A child slides this battery case into a toy quadcopter and must get it out again without tools. The part is the case's upper half. Datum: on the floor, under the long middle line of the seated battery, 21.5 mm in from the case's end at the mouth; x in the direction of insertion, z up.

- Lower half: ends at z 8.6, outline 44.2 x 22.8 mm, walls 1.05 mm.
- Inside: the cell's top is at z 10.85 and needs a tenth of its 7 mm to swell. A socket reaches z 11.65; its header's blades, 10.6 mm across in all, enter at x 22.7, z 7.65 to 10.65.
- The craft's underside is at z 13.
- Bay: mouth at x -20.5. Above z 8.4 its wall on the -y side is at y -15.0, with a window at x -16.75 to -13.5, z 7.6 to 12.2. The wall on the +y side is at y 11.7.
- The battery must stay in during crashes and go in only one way.
- We need 100,000 a year.

All the handling features sit on this half, so the lower one stays a plain tray. ABS springs well enough for a latch and cements to the other half.

The latch is an arm 1.6 mm thick and 4 mm high along the -y side, free from x -2. Its hook is square toward the mouth and ramped the other way, so it clicks in and holds. To clear the wall it moves 0.75 mm, which takes about 1.3 N at the tab. The stress at the root is then 1.3 x 22 / 1.7 = 17 MPa.

Tab and fixed fin stand 5 mm out of the case's end. Pinching them frees the hook, and the same grip pulls the battery out. A rail in line with the arm reaches y -14.7, so the case won't enter turned round.

The ceiling at z 11.75 leaves the cell 0.9 mm. Lips at both ends locate the lid for cementing.

The part in CadQuery (millimetres):

```python
"""Battery lid."""

import math
import cadquery as cq

DRAFT = 1
PLAY = 0.1
INSIDE_ROUND = 0.25
FLOOR_Z = 13  # the craft's underside, over the battery
PACK_W, PACK_BACK, PACK_NOSE, PACK_CORNER, PACK_WALL, PACK_LIP = 22.8, -21.5, 22.7, 2, 1.05, 0.8
PACK_TOP, PACK_SEAM = FLOOR_Z - 2 * PLAY, 8.6
SOCKET_W = 14
SOCKET_H = 5
HEADER_W = 12.4
POLE_Z = PACK_TOP - PACK_WALL - PLAY - SOCKET_H / 2
SOCKET_FACE = PACK_NOSE - PACK_WALL - PLAY
LATCH_T = 1.6
LATCH_GAP = 1.7
LATCH_ROOT = -2
HOOK_X, HOOK_OUT, HOOK_L, HOOK_TOP = -16.5, 1, 2.6, 11.8  # square toward the mouth, ramped toward the bay
TAB_L, TAB_Z, FIN_Y = 5, 4.5, -6  # latch tab and fixed fin are pinched together, and the battery is pulled out by them
RAIL_OUT = LATCH_GAP + LATCH_T  # a rail in line with the latch lets it in one way only


def outline(corners, z, inset=0):
    """A polygon with a radius at each corner, at height z and drawn in by the inset."""
    if sum(a[0] * b[1] - a[1] * b[0] for a, b in zip(corners, corners[1:] + corners[:1])) < 0:
        corners = corners[::-1]
    points = [cq.Vector(x, y, z) for x, y, _ in corners]
    up = cq.Vector(0, 0, 1)
    runs = []  # each corner is a point, or the start, middle and end of its arc
    for i, (_, _, r) in enumerate(corners):
        u = (points[i] - points[i - 1]).normalized()
        v = (points[(i + 1) % len(points)] - points[i]).normalized()
        miter = (up.cross(u) + up.cross(v)) * (1 / (1 + u.dot(v)))
        corner = points[i] + miter * inset
        if r:
            turn = math.copysign(1, u.cross(v).z)  # -1 at an inside corner
            half = u.getAngle(v) / 2
            r -= turn * inset
            reach = r * math.tan(half)
            middle = corner + miter * (turn * r * (1 - math.cos(half)))
            runs.append((corner - u * reach, middle, corner + v * reach))
        else:
            runs.append((corner,))
    edges = []
    for run, following in zip(runs, runs[1:] + runs[:1]):
        if len(run) == 3:
            edges.append(cq.Edge.makeThreePointArc(*run))
        edges.append(cq.Edge.makeLine(run[-1], following[0]))
    return cq.Wire.assembleEdges(edges)


def oblong(x0, x1, y0, y1, radius=0):
    return [(x0, y0, radius), (x1, y0, radius), (x1, y1, radius), (x0, y1, radius)]


def prism(corners, z0, z1, slope=DRAFT):
    """The plan at height z0, drawn up or down to z1 and narrowing by that draft."""
    inset = abs(z1 - z0) * math.tan(math.radians(slope))
    solid = cq.Solid.makeLoft([outline(corners, z0), outline(corners, z1, inset)], True)
    return cq.Workplane(obj=solid)


def pack_plan(inset=0):
    return oblong(PACK_BACK + inset, PACK_NOSE - inset, inset - PACK_W / 2, PACK_W / 2 - inset, PACK_CORNER - inset)


def blade_window(z):
    """Half of the opening in the battery's nose, from the seam to that height."""
    return prism(oblong(SOCKET_FACE - 1, PACK_NOSE + 0.5, -HEADER_W / 2, HEADER_W / 2), PACK_SEAM, z)


def pack_lips():
    """The two ends of the lid, where its wall thickens to lips that locate it in the base."""
    back, nose, side, radius = PACK_BACK - 1, PACK_NOSE + 1, PACK_W / 2 + 1, PACK_CORNER + 1
    back_end, nose_end = PACK_BACK + 2 * PACK_WALL, PACK_NOSE - 3 * PACK_WALL
    gap = SOCKET_W / 2 + 1.2
    plans = [[(back, -side, radius), (back_end, -side, 0), (back_end, side, 0), (back, side, radius)]]
    for s in (-1, 1):
        plans.append([(nose_end, s * gap, 0), (nose, s * gap, 0), (nose, s * side, radius), (nose_end, s * side, 0)])
    return [prism(plan, PACK_TOP, PACK_SEAM - PACK_LIP, 0.6) for plan in plans]


def pack_lid_room():
    room = prism(pack_plan(PACK_WALL), PACK_SEAM, PACK_TOP - PACK_WALL).faces(">Z").edges().fillet(INSIDE_ROUND)
    for lip in pack_lips():
        room = room.cut(lip)
    return room.union(blade_window(POLE_Z + SOCKET_H / 2 - 0.4))


def pack_latch():
    """The arm with its square hook, the tab and fin that the fingers pinch, and the rail that keys the battery."""
    side, tip = -PACK_W / 2, PACK_BACK - TAB_L
    outer, inner, root = side - RAIL_OUT, side - LATCH_GAP, LATCH_ROOT + LATCH_T
    arm = [(tip, outer - 0.5, 0.3), (tip + 1.5, outer, 0), (root, outer, 1), (root, side + 0.5, 0), (LATCH_ROOT, side + 0.5, 0), (LATCH_ROOT, inner, 0.6), (tip, inner, 0.3)]
    hook = [(HOOK_X, outer + 0.5, 0), (HOOK_X, outer - HOOK_OUT, 0), (HOOK_X + 0.5, outer - HOOK_OUT, 0), (HOOK_X + HOOK_L, outer, 0), (HOOK_X + HOOK_L, outer + 0.5, 0)]
    fin = [(tip, FIN_Y, 0.3), (PACK_BACK + 0.5, FIN_Y, 0), (PACK_BACK + 0.5, FIN_Y + LATCH_T, 0), (tip + 1.5, FIN_Y + LATCH_T, 0), (tip, FIN_Y + LATCH_T + 0.5, 0.3)]
    rail = [(LATCH_ROOT + 0.5, side + 0.5, 0), (LATCH_ROOT + 0.5, outer, 0), (PACK_NOSE - 0.3, outer, 0.8), (PACK_NOSE - 0.3, side + 0.5, 0)]
    latch = prism(arm, PACK_SEAM, PACK_TOP - 0.2)
    for corners, top in ((fin, PACK_TOP - 0.2), (hook, HOOK_TOP), (rail, PACK_SEAM + PACK_WALL)):
        latch = latch.union(prism(corners, PACK_SEAM, top))
    beside = prism(oblong(tip - 1, PACK_BACK - 0.5, -PACK_W, 0), PACK_SEAM, TAB_Z)
    for corners in (arm, fin):  # both reach down beside the base
        latch = latch.union(prism(corners, PACK_SEAM, TAB_Z).intersect(beside))
    return latch


def make_battery_lid():
    lid = prism(pack_plan(), PACK_SEAM, PACK_TOP).faces(">Z").edges().fillet(0.6)
    lid = lid.union(pack_latch())
    inside = prism(pack_plan(PACK_WALL + 0.05), PACK_SEAM, PACK_SEAM - PACK_LIP)
    for lip in pack_lips():
        lid = lid.union(lip.intersect(inside))
    return lid.cut(pack_lid_room())


result = make_battery_lid()
```
